Please design the cap that houses a motor driver at the tail of a 60 mm round actuator. It is 23 mm long between a rear cover (z 0) and a bearing seat (z 23), both with 49.92 mm pilots, and passes 8,000 N of thrust.

The 48 mm driver board faces rearward, its front side at z 8.5, with M2 × 5 screws at radius 21.2 and 45°, 100°, 150°, 210°, 260° and 315°. It's 1.6 thick. Its heat leaves forward through a 1 mm soft pad. Capacitors hang forward in a strip 8 × 38, centred at x 6.5; a connector and socket pins lie between x 9 and 21, within 8 mm of the axis plane. Motor sockets, 4.4 across, stand at radius 21.7, 166°, 180° and 194°. The supply plug enters at 0°, into a socket on the board, 11.6 wide, z 1.7 to 6.9. Ten M2.5 screws run through on a 55.5 circle from 18°. Dowels, 2 mm: front at radius 28, 0°; rear at 26.75, 180°. Dusty halls, 40 °C; 500 yearly.

The cap is both a thrust tube and the driver's heat sink. I turn it from 6061, which conducts well, and mill the rest. A 3.5 mm web stands across the 50 mm bore at z 8.5, so heat has a short way to the wall. The web's face is sunk 0.8 mm, which squeezes the 1 mm pad by a fifth, and six posts left standing take the board's screws: 3.4 mm of each screw reaches into 3.5 mm of thread.

Openings in the web let the capacitors (9.5 × 41), the connector and pins (20 × 17) and the motor sockets through. The plug gets a 12 × 7 mm notch from the rear face.

Outside, nine groups of three grooves, 2 mm wide and up to 1.5 deep, add cooling surface. They lie between the long screws, where the wall is whole but for the rear dowel's hole; at the screws only 0.9 mm is left outside the hole. At its weakest section the wall has about 680 mm², so 8,000 N gives 12 MPa.

The part in build123d (millimetres):

```python
"""Rear cap."""

import math
from build123d import *

BODY_D = 60
CAP_FROM = 21.5
CAP_TO = 44.5
GROOVE_W = 2
RIB_DEPTH = 1.5
SCREWS = 10
SCREW_CIRCLE = 55.5
SCREW_HOLE = 2.7
RIB_PITCH, OUTLET_W, OUTLET_L = 4.7, 12, 7
EDGE = 0.3
LEAD_IN = 0.5
CAP_BORE, WEB_FROM, WEB_TO = 50, 30, 33.5
DOWEL_D = 2
DOWEL_HOLE = 2.02
DOWEL_DEPTH = 4
SEAT_DOWEL_R = 28
COVER_DOWEL_R = 26.75
WINDOW_X, WINDOW_L, WINDOW_W, CORNER_R = 12.5, 20, 17, 3.2
BANK_X, BANK_L, BANK_W = 6.5, 41, 9.5  # the bus capacitors hang through the web
BOARD_SCREW_D = 2
POST_D = 6
DRIVER_D, DRIVER_SCREW_R, DRIVER_SCREW_ANGLES, DRIVER_RELIEF_D, DRIVER_RELIEF = 48, 21.2, (45, 100, 150, 210, 260, 315), 49, 0.8
LEAD_R = 21.7
PHASE_ANGLE = 14
PLUG_D = 4.4
PLUG_PLAY = 0.3
SCREW_ANGLES = [360 / SCREWS * (k + 0.5) for k in range(SCREWS)]
RIB_ANGLES = [360 / SCREWS * k for k in range(1, SCREWS)]
PHASE_ANGLES = [180 + k * PHASE_ANGLE for k in (-1, 0, 1)]
REAR_CAP = (
    [(BODY_D, CAP_FROM, EDGE), (BODY_D, CAP_TO, EDGE)],
    [(CAP_BORE, CAP_FROM, EDGE), (CAP_BORE, WEB_FROM), (0, WEB_FROM), (0, WEB_TO), (CAP_BORE, WEB_TO), (CAP_BORE, CAP_TO, EDGE)])
STANDING = (Align.CENTER, Align.CENTER, Align.MIN)
HANGING = (Align.CENTER, Align.CENTER, Align.MAX)


def corners(outlines, zero=0):
    """The half section as (radius, z), with its chamfers cut."""
    ring = outlines[0] + outlines[1][::-1]
    points = [Vector(d / 2, z - zero) for d, z, *_ in ring]
    cut = []
    for k, (point, corner) in enumerate(zip(points, ring)):
        sides = (points[k - 1], points[(k + 1) % len(points)])
        cut += [point + (side - point).normalized() * corner[2] for side in sides] if len(corner) > 2 else [point]
    return [(p.X, p.Y) for p in cut]


def half_section(outlines, zero=0):
    with BuildSketch(Plane.XZ) as sketch:
        Polygon(*corners(outlines, zero), align=None)
    return sketch.sketch


def polar(radius, angles):
    return [(radius * math.cos(math.radians(a)), radius * math.sin(math.radians(a))) for a in angles]


def board_relief(diameter, screw_r, angles, z=0):
    """The hollow under a board, which leaves a post at each screw."""
    inner, outer = screw_r - POST_D / 2, diameter / 2 + 0.2
    with BuildSketch(Plane.XY.offset(z)) as sketch:
        Circle(diameter / 2)
        with Locations(*polar((inner + outer) / 2, angles)):
            Circle((outer - inner) / 2, mode=Mode.SUBTRACT)
        fillet([v for v in sketch.vertices() if math.hypot(v.X, v.Y) > diameter / 2 - 0.01 and abs(v.Y) > 0.01], CORNER_R)
    return sketch.sketch


def phase_slot(width):
    """Round the three motor contacts."""
    with BuildSketch() as sketch:
        SlotArc(Edge.make_three_point_arc(*polar(LEAD_R, PHASE_ANGLES)), width)
    return sketch.sketch


def web_openings():
    """In the cap, for the stack header, the bus capacitors and the motor sockets."""
    with BuildSketch() as sketch:
        with Locations((WINDOW_X, 0)):
            RectangleRounded(WINDOW_L, WINDOW_W, CORNER_R)
        with Locations((BANK_X, 0)):
            RectangleRounded(BANK_W, BANK_L, CORNER_R)
        add(phase_slot(PLUG_D + 2 * PLUG_PLAY))
    return sketch.sketch


length = CAP_TO - CAP_FROM
with BuildPart() as part:
    revolve(half_section(REAR_CAP, CAP_FROM), Axis.Z)
    extrude(board_relief(DRIVER_RELIEF_D, DRIVER_SCREW_R, DRIVER_SCREW_ANGLES, WEB_FROM - CAP_FROM), DRIVER_RELIEF, dir=(0, 0, 1), mode=Mode.SUBTRACT)
    with BuildSketch():
        for angle in RIB_ANGLES:
            with PolarLocations(BODY_D / 2, 1, angle):
                with GridLocations(0, RIB_PITCH, 1, 3):
                    Rectangle(2 * RIB_DEPTH, GROOVE_W)
        with Locations(*polar(SCREW_CIRCLE / 2, SCREW_ANGLES)):
            Circle(SCREW_HOLE / 2)
        with Locations(*polar(DRIVER_SCREW_R, DRIVER_SCREW_ANGLES)):
            Circle(BOARD_SCREW_D / 2)
        add(web_openings())
    extrude(amount=length, mode=Mode.SUBTRACT)
    with Locations((BODY_D / 2, 0)):
        Box(BODY_D - DRIVER_D + 2, OUTLET_W, OUTLET_L, align=STANDING, mode=Mode.SUBTRACT)
    with Locations((SEAT_DOWEL_R, 0, length)):
        Cylinder(DOWEL_HOLE / 2, DOWEL_DEPTH + LEAD_IN, align=HANGING, mode=Mode.SUBTRACT)
    with Locations((-COVER_DOWEL_R, 0)):
        Cylinder(DOWEL_D / 2, DOWEL_DEPTH + LEAD_IN, align=STANDING, mode=Mode.SUBTRACT)

result = part.part
```
